A small post on a cabinet door holds a hanging ring that people pull. The door's covered face is the datum. An M4 screw comes through from behind and stands 4.6 proud of it, in a 4.5 hole. The ring is 50 across, of 4.5 wire, and its two ends enter the post from left and right with about 2.4 between them. It must swing freely up and fall back by its weight, with room for a fingertip behind the wire, and its ends must not wander out. Allow for a pull of 100 N straight outward. Hands polish it daily. The shop makes 800 a year and can't pay for casting patterns.

With no patterns to be had, the post is turned from free-cutting brass bar. A 15 base, 3 thick, covers the hole in the door. A 7 neck leads to a 12 ball centred 12.5 out, which leaves about 10 behind the wire for a fingertip.

The ball has a 5.5 socket on each side, 1 larger than the wire, so the ring drops freely. Between the sockets stands a web, 2 thick at its rim with a 3.3 pilot hole through it. It keeps either end of the ring from sliding across and letting the other out.

The M4 thread is 6.7 deep, more than the screw needs, and its drilling stops 1.75 below the sockets. Around the thread the neck has 26 mm² of brass, so 100 N gives 4 N/mm².

The model, in OpenSCAD:

```openscad
// Pull post.

$fn = 96;

ROSE_D = 15;
ROSE_T = 3;
NECK_D = 7;
BALL_D = 12;
BALL_Z = 12.5;
POST_R = 1.8;
EYE_D = 5.5;
// between the eye's two sockets, at their rims and at the pilot
WEB_T = 2;
WEB_LAND = 0.7;
// M4
THREAD = 4;
THREAD_L = 6.7;
TAP_DRILL = 3.3;
TAP_DRILL_L = 8;

eps = 0.01;

// the fillet between neck and ball: its centre, and where it meets the ball
fillet_x = NECK_D / 2 + POST_R;
fillet_drop = sqrt(pow(BALL_D / 2 + POST_R, 2) - pow(fillet_x, 2));
ball_start = -atan2(fillet_drop, fillet_x); // angle about the ball's centre

// points along an arc; first = 1 leaves out the starting point
function arc(centre, r, from, to, first = 0) =
    let (n = ceil(abs(to - from) * $fn / 360))
    [for (i = [first : n])
        let (a = from + (to - from) * i / n)
        centre + r * [cos(a), sin(a)]];

module post() {
    rotate_extrude()
        polygon(concat(
            [[0, 0], [ROSE_D / 2, 0]],
            arc([ROSE_D / 2 - POST_R, ROSE_T - POST_R], POST_R, 0, 90),
            arc([fillet_x, ROSE_T + POST_R], POST_R, 270, 180),
            arc([fillet_x, BALL_Z - fillet_drop], POST_R, 180, 180 + ball_start),
            arc([0, BALL_Z], BALL_D / 2, ball_start, 90, first = 1)
        ));
}

module threaded_hole() {
    translate([0, 0, -eps]) {
        cylinder(d = THREAD, h = THREAD_L + eps);
        cylinder(d = TAP_DRILL, h = TAP_DRILL_L + eps);
    }
}

// the web keeps the ring's ends from wandering out of the eye
module eye() {
    translate([0, 0, BALL_Z])
        rotate([0, 90, 0])
            rotate_extrude()
                polygon([
                    [0, -BALL_D],
                    [EYE_D / 2, -BALL_D],
                    [EYE_D / 2, -WEB_T / 2],
                    [TAP_DRILL / 2, -WEB_LAND / 2],
                    [TAP_DRILL / 2, WEB_LAND / 2],
                    [EYE_D / 2, WEB_T / 2],
                    [EYE_D / 2, BALL_D],
                    [0, BALL_D]
                ]);
}

difference() {
    post();
    threaded_hole();
    eye();
}
```
